Floor of a six-arm drone's body, 300 a year. Datum: body centre; nose toward −y, arm 1 toward +x. Millimetres.

- Six arm blocks, every 60°, feet starting at radius 165. On each ray: M4 screws at radii 171 and 195, 11.5 either side; 4 mm dowels at 170 and 198; a 10 mm latch neck passes at 217.
- Six upright webs, 2.28 thick, 176 out midway between arms; 14 mm tenons at −66, 0 and 66 along each.
- M3: (±50, −55), (±50, 70), (±30, 154), (±85, −92), (±85, −52), (−85, 52), (−85, 92).
- M5 posts: (±70, ±110). M12: (113, 85), (±38, 196). M6: (−113, 85).
- Surrounding shell, inside: corner faces at 225.9, nose and tail walls at 215.9, side walls drawn in to 186.3.
- Live 44 V joints stand 5 above.
- Hard landing: 3.2 kN outward at each side block, 385 N down at each post.

Live joints 5 mm above the floor call for an insulator, so the plate is 3 mm glass-epoxy laminate. It is flat, with every hole and slot running straight through, so one routing and drilling set-up makes it, with carbide cutters and the glass dust drawn off.

The outline follows the shell with 1 mm of play all round, so the shell never loads it. Dowel holes are 4 mm, to place the blocks; screw holes are 4.5 mm. If the two dowels alone took the landing pull, they would press on the sheet with 3,200 / (2 × 4 × 3) = 133 MPa; the clamped screws share it.

Web slots are 14.2 x 2.48 mm, 0.2 mm over the tenons. A round cutter leaves round corners, so each corner has a relief that lets a square tenon seat. Latch holes are 11 mm, for a free-moving neck.

The posts stand 35 mm inboard of the nearest block foot. The sheet bends there in a hard landing: a strip as wide as the 34 mm foot sees 385 × 35 / (34 × 3² / 6) = 264 MPa. Phenolic laminate, also an insulator, breaks at 100 to 150 MPa and would be too weak by a factor of about two. Glass-epoxy bears about 340 MPa along its fibres, 1.3 times the load. The sheet is cut with its weave at 45° to the nose, so that fibres run within 15° of the line from each post to its block. At 15° the sheet bears about a fifth less, some 270 MPa, which is barely more than the load. A drop test must clear it. The plate weighs 0.76 kg, 0.19 kg more than in phenolic.

The model, in FreeCAD:

```python
"""Belly plate."""

import math

import FreeCAD as App
import Part
from FreeCAD import Vector

ARMS = range(1, 7)
ARM_STEP = 60
HINGE_R = 240
CLEAR = {2.5: 2.9, 3: 3.4, 4: 4.5, 5: 5.5}
BODY_Z, DECK_Z = 446, 520
BODY_H = DECK_Z - BODY_Z
FACE_R, FACE_HALF, STEP_R, WAIST_R = 227.6, 41, 205, 188
SHELL_WALL = 2.4
SHELL_DRAFT = 0.6
SHELL_CORNER = 4
SHELL_PLAY = 1
BELLY_T = 3  # glass-epoxy laminate, weave at 45 degrees to the nose
TRUSS_R = 176
TRUSS_T = 2.28
TENONS = (-66, 0, 66)
TENON_L = 14
TENON_PLAY = 0.2
BLOCK_HOLES = [(x, y) for x in (-69, -45) for y in (-11.5, 11.5)]
DOWEL_XS = (-70, -42)
DOWEL_D = 4
LATCH_X = -23
KNOB_NECK = 10
POSTS = [(x, y) for x in (-70, 70) for y in (-110, 110)]
PDB_HOLES = [(side * x, y) for side in (-1, 1) for x, y in ((50, -55), (50, 70), (30, 154))]
PAYLOAD_HEADER_Y = 85
MODULE_HOLES = 40
REGULATORS, RADIO = [(-85, -72), (85, -72)], (-85, 72)
PAYLOAD_SOCKET, ANTENNA, ARMING_SWITCH, STATUS_LIGHT = (113, PAYLOAD_HEADER_Y), (-113, 85), (38, 196), (-38, 196)
PANEL_THREAD = 12
ANTENNA_THREAD = 6


def polar(angle, r, side=0):
    """The point r out along a ray and side to its left."""
    c, s = math.cos(math.radians(angle)), math.sin(math.radians(angle))
    return r * c - side * s, r * s + side * c


def slope(angle):
    return math.tan(math.radians(angle))


def outline(points, radius):
    """A face through corners (x, y), each rounded to the radius."""
    corners, edges = [], []
    for before, here, after in zip(points[-1:] + points[:-1], points, points[1:] + points[:1]):
        p = Vector(*here)
        a, b = (Vector(*before) - p).normalize(), (Vector(*after) - p).normalize()
        half = math.acos(max(-1, min(1, a.dot(b)))) / 2
        run = radius / math.tan(half)
        corners.append((p + a * run, p + (a + b).normalize() * (radius / math.sin(half) - radius), p + b * run))
    for (start, mid, end), following in zip(corners, corners[1:] + corners[:1]):
        edges.append(Part.Arc(start, mid, end).toShape())
        if (following[0] - end).Length > 1e-6:
            edges.append(Part.LineSegment(end, following[0]).toShape())
    return Part.Face(Part.Wire(edges))


def inset(points, by):
    """An anticlockwise polygon with every side moved inward."""
    moved = []
    for before, here, after in zip(points[-1:] + points[:-1], points, points[1:] + points[:1]):
        a, b = (Vector(*here) - Vector(*before)).normalize(), (Vector(*after) - Vector(*here)).normalize()
        shift = Vector(-a.y - b.y, a.x + b.x, 0) * (by / (1 + a.dot(b)))
        moved.append((here[0] + shift.x, here[1] + shift.y))
    return moved


def both_sides(points):
    """Points on the +x side, followed by their mirror images."""
    return points + [(-x, y) for x, y in reversed(points)]


def body_plan():
    """Six corner faces; straight walls at nose and tail, waisted walls at the sides."""
    half = [polar(-60, FACE_R, -FACE_HALF)]
    for angle in (-60, 0):
        half += [polar(angle, FACE_R, FACE_HALF), polar(angle, STEP_R, FACE_HALF), polar(angle + 30, WAIST_R), polar(angle + 60, STEP_R, -FACE_HALF), polar(angle + 60, FACE_R, -FACE_HALF)]
    return both_sides(half + [polar(60, FACE_R, FACE_HALF)])


def arm_angle(arm):
    return (arm - 1) * ARM_STEP


def belly_plan():
    return inset(body_plan(), SHELL_WALL + SHELL_PLAY - (BODY_H - SHELL_WALL - BELLY_T) * slope(SHELL_DRAFT))


def at_blocks(points):
    """Points given from the fold axis, at all six corners."""
    return [polar(arm_angle(k), HINGE_R + x, y) for k in ARMS for x, y in points]


def belly_holes():
    """Centres of the holes, by diameter."""
    modules = [(x, y + end * MODULE_HOLES / 2) for x, y in [*REGULATORS, RADIO] for end in (-1, 1)]
    return {
        CLEAR[3]: PDB_HOLES + modules,
        DOWEL_D: at_blocks([(x, 0) for x in DOWEL_XS]),
        CLEAR[4]: at_blocks(BLOCK_HOLES),
        CLEAR[5]: POSTS,
        ANTENNA_THREAD + 0.2: [ANTENNA],
        KNOB_NECK + 1: at_blocks([(LATCH_X, 0)]),
        PANEL_THREAD + 0.2: [PAYLOAD_SOCKET, ARMING_SWITCH, STATUS_LIGHT],
    }


def side_place(arm):
    """The middle of the web that follows an arm, x along the web."""
    turn = App.Rotation(Vector(0, 0, 1), arm_angle(arm) + ARM_STEP / 2 - 90)
    return App.Placement(turn.multVec(Vector(0, TRUSS_R, 0)), turn)


def mortises():
    """The slots for the webs' tenons, routed with a relief at each corner."""
    length, width = TENON_L + TENON_PLAY, TRUSS_T + TENON_PLAY
    end, middle, neck, side = length / 2, (length - width) / 2, length / 2 - width, width / 2
    right_low, right_high = Vector(end, -side, 0), Vector(end, side, 0)
    left_low, left_high = Vector(-end, -side, 0), Vector(-end, side, 0)
    neck_right_low, neck_right_high = Vector(neck, -side, 0), Vector(neck, side, 0)
    neck_left_low, neck_left_high = Vector(-neck, -side, 0), Vector(-neck, side, 0)
    edges = [
        Part.LineSegment(right_low, right_high),
        Part.Arc(right_high, Vector(middle, width, 0), neck_right_high),
        Part.LineSegment(neck_right_high, neck_left_high),
        Part.Arc(neck_left_high, Vector(-middle, width, 0), left_high),
        Part.LineSegment(left_high, left_low),
        Part.Arc(left_low, Vector(-middle, -width, 0), neck_left_low),
        Part.LineSegment(neck_left_low, neck_right_low),
        Part.Arc(neck_right_low, Vector(middle, -width, 0), right_low),
    ]
    slot = Part.Face(Part.Wire([e.toShape() for e in edges])).extrude(Vector(0, 0, BELLY_T + 2))
    return [
        slot.transformed((side_place(k) * App.Placement(Vector(x, 0, -1), App.Rotation())).toMatrix())
        for k in ARMS for x in TENONS
    ]


plate = outline(belly_plan(), SHELL_CORNER).extrude(Vector(0, 0, BELLY_T))
holes = [
    Part.makeCylinder(d / 2, BELLY_T + 2, Vector(x, y, -1))
    for d, centres in belly_holes().items() for x, y in centres
]

result = plate.cut(holes + mortises())
Part.show(result)
```
